After a cure at 350 °C, a water coil in the gas stream cools an oven's load to 125 °C. One per oven, 60 a year.
- Datum: the rear wall's inner face and the vessel's centre height.
- The coil stands in an upright channel between liner and filter, 42 mm wide, narrowing to 29.7 mm at two upright bars. The channel is 578 mm high and free to 630 mm ahead of the wall.
- It passes the wall 245 mm above and below centre, through sleeves that reach 119 mm behind the datum and are welded to it there. Beyond them, fittings for 1/2 inch tube each grip 18 mm.
- Two straight probes, about 6 mm thick, enter the same plane 70 mm above and below centre. They reach up to 195 mm ahead of the wall.
- Water enters at the top, 2 L/min from a 3 bar supply, and boils. The bottom is an open drain. When the feed stops, a vacuum breaker on the top fitting lets air in; the coil must then run empty.
- A comb, cut to suit, can steady the front.

The channel is narrow, and both sleeves lie in one upright plane, so the coil is a flat serpentine of 12.7 × 1.2 mm tube. Eight level passes, 70 mm apart, just span the two holes in the wall: 7 × 70 = 490 mm. That puts 4.5 m of tube, or 0.18 m², in the gas.

Each pass lies below the one before, and no leg rises. Water and steam work downward, and the coil drains once the feed stops.

The passes on either side of each probe are joined at the front. Their rear ends are open, so the probe lies between them with about 25 mm to spare.

The turns have a radius of 35 mm, half the pitch, so each is one plain half circle. Nothing holds the front ends lengthwise, and they can move as hot passes meet cold water. The tails run 145 mm behind the wall's inner face, which leaves 26 mm beyond the sleeves for the fittings.

The coil is bent from one 304 tube. No joint lies inside the vacuum, where a leak would spoil a load.

The part in OpenSCAD (millimetres):

```openscad
// Cooling coil, in the plane x = 0. The rear wall's inner face is at y = 770,
// with the rear toward +y; the vessel's centre height is z = 1100.

$fn = 48;

VESSEL_Z = 1100;
TUBE_WALL = 1.2;
COIL_D = 12.7;
COIL_PASSES = 8;
COIL_PITCH = 70;
COIL_Y0 = 200;
COIL_Y1 = 720;
TAIL_Y = 915;
COIL_ZS = [for (k = [0 : COIL_PASSES - 1]) VESSEL_Z + (k - (COIL_PASSES - 1) / 2) * COIL_PITCH];

BEND_R = COIL_PITCH / 2;
BEND_STEPS = 36;

// Stations along the coil's centre line: [y, z, normal y, normal z]
function cooling_coil_way() = concat(
    [[TAIL_Y, COIL_ZS[0], 0, -1]],
    [for (k = [0 : COIL_PASSES - 2])
        let (side = k % 2 == 0 ? -1 : 1,
             y = side < 0 ? COIL_Y0 + BEND_R : COIL_Y1 - BEND_R)
        for (i = [0 : BEND_STEPS])
            let (a = 180 * i / BEND_STEPS)
            [y + side * BEND_R * sin(a),
             COIL_ZS[k] + BEND_R * (1 - cos(a)),
             -sin(a),
             side * cos(a)]],
    [[TAIL_Y, COIL_ZS[COIL_PASSES - 1], 0, 1]]
);

// A circle of points around one station
function ring(s, r) = [
    for (j = [0 : $fn - 1])
        let (t = 360 * j / $fn)
        [r * sin(t), s[0] + r * cos(t) * s[2], s[1] + r * cos(t) * s[3]]
];

// Sweeps a tube along the stations: out along its skin, back along its bore.
module bent(way, diameter, wall) {
    last = len(way) - 1;
    rings = concat(
        [for (i = [0 : last]) ring(way[i], diameter / 2)],
        [for (i = [last : -1 : 0]) ring(way[i], diameter / 2 - wall)]
    );
    count = len(rings);

    polyhedron(
        points = [for (loop = rings) for (p = loop) p],
        faces = [
            for (i = [0 : count - 1])
                for (j = [0 : $fn - 1])
                    let (a = i * $fn,
                         b = (i + 1) % count * $fn,
                         n = (j + 1) % $fn)
                    for (face = [[a + j, b + j, b + n], [a + j, b + n, a + n]])
                        face
        ],
        convexity = 10
    );
}

bent(cooling_coil_way(), COIL_D, TUBE_WALL);
```
